- Where: in the rear bearing housing of a wire-saw roller, between the outer rings of two bearing pairs. It passes the clamping force from one pair to the other.
- Datum: the housing's shoulder. The roller bearing pair ends at 56 mm, and the angular contact pair begins at 62 mm.
- Housing bore: 110 mm. The shoulder and the cap's lip both bear on the outer rings from 98 mm diameter outward.
- Inside it turns a ring of 72 mm diameter, which keeps the inner rings the same distance apart. The two distances must match, or the roller bearings' inner and outer rings are shifted against each other.
- Load: the cap's six M6 screws, about 6 kN each, so 36 kN along the axis. The wire's pull does not pass through it.
- Environment: grease for life, behind seals.
- Three housings a saw, 40 saws a year: 120 pieces.

What counts here is the length, and that it equals the length of the inner ring. The spacer is turned from C45 tube, and its ends are then ground together with those of the inner ring, so both come out at the same 6 mm.

- **Bore 98 mm:** the same as at the shoulder and the cap's lip, so the clamping force runs straight through the outer rings. It also leaves 13 mm all round the turning inner ring.
- **Outside 109.95 mm:** it slides into the 110 mm bore and is still centred within 0.025 mm.
- **Strength:** inside the 0.5 mm chamfers the end faces measure 1,625 mm², so 36 kN presses them with 22 MPa. C45 needs no hardening for that, and it expands with the bearing rings.
- **Chamfers:** 0.5 mm on all edges, so that no burr holds the faces apart.

The model, in CadQuery:

```python
"""Rear outer spacer. z = 0 is its face against the roller bearing pair, 56 mm from the housing's shoulder; z runs toward the cap."""

import cadquery as cq

BEARING_D = 110
SPACER_L = 6


def spacer(bore, outside, width):
    return (
        cq.Workplane("XY")
        .circle(outside / 2)
        .circle(bore / 2)
        .extrude(width)
        .edges("%CIRCLE")
        .chamfer(0.5)
    )


result = spacer(98, BEARING_D - 0.05, SPACER_L)
```
